Where a robot's cable bundle enters the arm on the elbow axis, it has to be held so that its twist is taken up above this point.

- Datum: the elbow axis and the bundle's tying height.
- The bundle wears a rubber sleeve, Ø29 and 9 high, centred on the axis. A cable tie 3.6 wide holds it.
- Two upright sheet legs stand ahead of the axis, one on each side. Their inner faces are 36.8 from the middle. Each has two Ø4.5 holes, 26 ahead, 7 above and 7 below the tying height.
- M4 screws go in from outside the legs. Nobody can hold a nut inside.
- Pull of the bundle: allow 50 N.
- Fitted and removed with the arm's cover off.
- Annual quantity 600.

The bracket has to bridge 73.6 mm between two legs and offer a flat back to the bundle. A U of sheet does both. It is laser-cut from 1.5 mm DC01, its two flanges are bent on the brake, and it is zinc plated.

- **Web:** its face lies 14.5 ahead of the axis, so the Ø29 sleeve touches it while the bundle stays centred.
- **Tie:** two upright slots, 3 × 8, 9 each side of the middle. The 3.6 mm band passes through them and behind the sheet.
- **Flanges:** they reach 33 ahead and have Ø5.4 holes for pressed-in M4 nuts, so one hand can drive the screws from outside.
- **Height:** 28, which takes the two screws 14 apart. They keep the bracket from tipping. Under 50 N the web is most loaded at the slots, where 20 mm of its height is left: 25 × 27.8 = 695 N mm on 7.5 mm³, or 93 MPa.

CAD program (FreeCAD, mm):

```python
"""Harness bracket. Spans the two sheet legs ahead of the elbow axis; the cable bundle is tied to it, so that its twist is taken up above."""

import FreeCAD as App
import Part
from FreeCAD import Vector

CLINCH = {3: (4.2, 6.3, 1.5), 4: (5.4, 7.9, 2)}  # self-clinching nut: hole, body, height
SHEET = 1.5
BEND_R = 1.5
TIE_Y = 14.5
TIE_SLOTS = 9
TIE_SLOT = (8, 3)
PAD_Y = 38.3
SADDLE_SCREWS_X = (26, 71)
GRIP_H = 28
GRIP_END = 33
GRIP_SCREWS_Z = (-7, 7)


def bent_block(x, half, radius):
    """A block from x forward, half wide to each side, with its upright edges at x rounded."""
    block = Part.makeBox(GRIP_END - TIE_Y, 2 * half, GRIP_H, Vector(x, -half, -GRIP_H / 2))
    edges = [e for e in block.Edges if e.BoundBox.ZLength > GRIP_H / 2 and abs(e.CenterOfMass.x - x) < 0.01]
    return block.makeFillet(radius, edges)


def tie_slot(y):
    """An upright slot through the web at y."""
    length, width = TIE_SLOT
    r = width / 2
    h = length / 2 - r
    outline = Part.Wire([
        Part.makeLine(Vector(0, y + r, -h), Vector(0, y + r, h)),
        Part.Arc(Vector(0, y + r, h), Vector(0, y, h + r), Vector(0, y - r, h)).toShape(),
        Part.makeLine(Vector(0, y - r, h), Vector(0, y - r, -h)),
        Part.Arc(Vector(0, y - r, -h), Vector(0, y, -h - r), Vector(0, y + r, -h)).toShape(),
    ])
    return Part.Face(outline).extrude(Vector(TIE_Y + SHEET, 0, 0))


GRIP_HALF = PAD_Y - SHEET

bracket = bent_block(TIE_Y, GRIP_HALF, BEND_R + SHEET)
bracket = bracket.cut(bent_block(TIE_Y + SHEET, GRIP_HALF - SHEET, BEND_R))
for dz in GRIP_SCREWS_Z:
    start = Vector(SADDLE_SCREWS_X[0], -GRIP_HALF, dz)
    bracket = bracket.cut(Part.makeCylinder(CLINCH[4][0] / 2, 2 * GRIP_HALF, start, Vector(0, 1, 0)))
for y in (-TIE_SLOTS, TIE_SLOTS):
    bracket = bracket.cut(tie_slot(y))

result = bracket.removeSplitter()
Part.show(result)
```
